At the end of a 28-cell module, the last terminal has to be brought to a bolted pole. Take the centre of that terminal's face as datum, x outward over the module's end, y toward the cell's other terminal.

- Terminal: up to 20 mm across, laser welded from above.
- Pole seat: 30 mm above the datum, two M6 screws at x = 53 mm, y = ±8 mm.
- Current: 120 A continuous.
- The cell moves 0.1 mm along x against the seat at each charge; 100 N at most on the terminal.
- A sensing tab 10 mm wide is welded on top at x = -8 mm, reaching in from the +y edge to y = 16 mm.
- Insulating film covers the piece as far as x = 24 mm and must lie flat there.
- Stay within x = -24 mm and y = -19 mm, clear of other live bars.
- 50,000 a year.

The 30 mm climb to the seat can double as the spring. I make it one upright step, 2 mm thick and 30 mm wide. With both ends rigid it takes 12 × 70,000 × 20 × 0.1 / 30³ = 62 N to move 0.1 mm, inside the 100 N.

At 60 mm² the lug carries 2 A/mm². Aluminium 3003-H14 laser welds without filler and is stronger than pure aluminium, which helps a lug that gets knocked and bolted. It is stamped in a progressive die, with an inner bend radius of 4 mm, twice the thickness. The upright stands at x = 37 mm, so its lower bend begins beyond the film.

The pad widens to y = 22 mm between x = -23 and 14 mm, which gives the sensing tab 6 mm of overlap. On the other side it stops at y = -15 mm. The lug has two 6.6 mm holes, clear for M6. A 6 mm sight hole marks the terminal, and a 3 mm hole takes a fixture pin.

CAD program (CadQuery, mm):

```python
"""Positive busbar."""

import cadquery as cq

FAR = 1
OUTPUT_T = 2
BAR_W = 38
BAR_R = 3
BAR_IN = 22  # from the terminal's centre to the edge that the sensing tab crosses
SIGHT_D, PIN_D = 6, 3  # over each terminal; for the pins of the laminating fixture
OUTPUT_PIN = (6, 17)
OUTPUT_BACK, OUTPUT_FRONT = 23, 14
LUG_W, LUG_END, LUG_HOLE_X, LUG_HOLES, LUG_D = 30, 62, 53, 16, 6.6  # lug M6, holes ISO 273 medium, nickel plated
STEP_X, STEP_H, STEP_R = 37, 30, 4  # upright to the module's terminal block, it gives 0.1 under 35 N


def bent_section(radius, t):
    """Side view of the bent strip, radius is that of the inside of a bend."""
    left, right = STEP_X - t / 2, STEP_X + t / 2
    outer = radius + t
    return (
        cq.Workplane("XZ")
        .moveTo(-OUTPUT_BACK, 0)
        .lineTo(right - outer, 0)
        .tangentArcPoint((right, outer), relative=False)
        .lineTo(right, STEP_H - radius)
        .tangentArcPoint((right + radius, STEP_H), relative=False)
        .lineTo(LUG_END, STEP_H)
        .lineTo(LUG_END, STEP_H + t)
        .lineTo(left + outer, STEP_H + t)
        .tangentArcPoint((left, STEP_H + t - outer), relative=False)
        .lineTo(left, t + radius)
        .tangentArcPoint((left - radius, t), relative=False)
        .lineTo(-OUTPUT_BACK, t)
        .close()
    )


def output_outline(row):
    """Corners of an output busbar from above."""
    corners = [(-OUTPUT_BACK, -LUG_W / 2), (LUG_END, -LUG_W / 2), (LUG_END, LUG_W / 2),
               (OUTPUT_FRONT, LUG_W / 2), (OUTPUT_FRONT, BAR_IN), (-OUTPUT_BACK, BAR_IN)]
    return [(x, row * y) for x, y in corners]


row = FAR

strip = bent_section(STEP_R, OUTPUT_T).extrude(BAR_W, both=True)

plan = (
    cq.Workplane("XY")
    .polyline(output_outline(row))
    .close()
    .extrude(2 * STEP_H)
    .edges("|Z")
    .fillet(BAR_R)
    .faces(">Z")
    .workplane(origin=(0, 0, 0))
    .pushPoints([(0, 0)])
    .hole(SIGHT_D)
    .pushPoints([(OUTPUT_PIN[0], row * OUTPUT_PIN[1])])
    .hole(PIN_D)
    .pushPoints([(LUG_HOLE_X, -LUG_HOLES / 2), (LUG_HOLE_X, LUG_HOLES / 2)])
    .hole(LUG_D)
)

result = strip.intersect(plan)
```
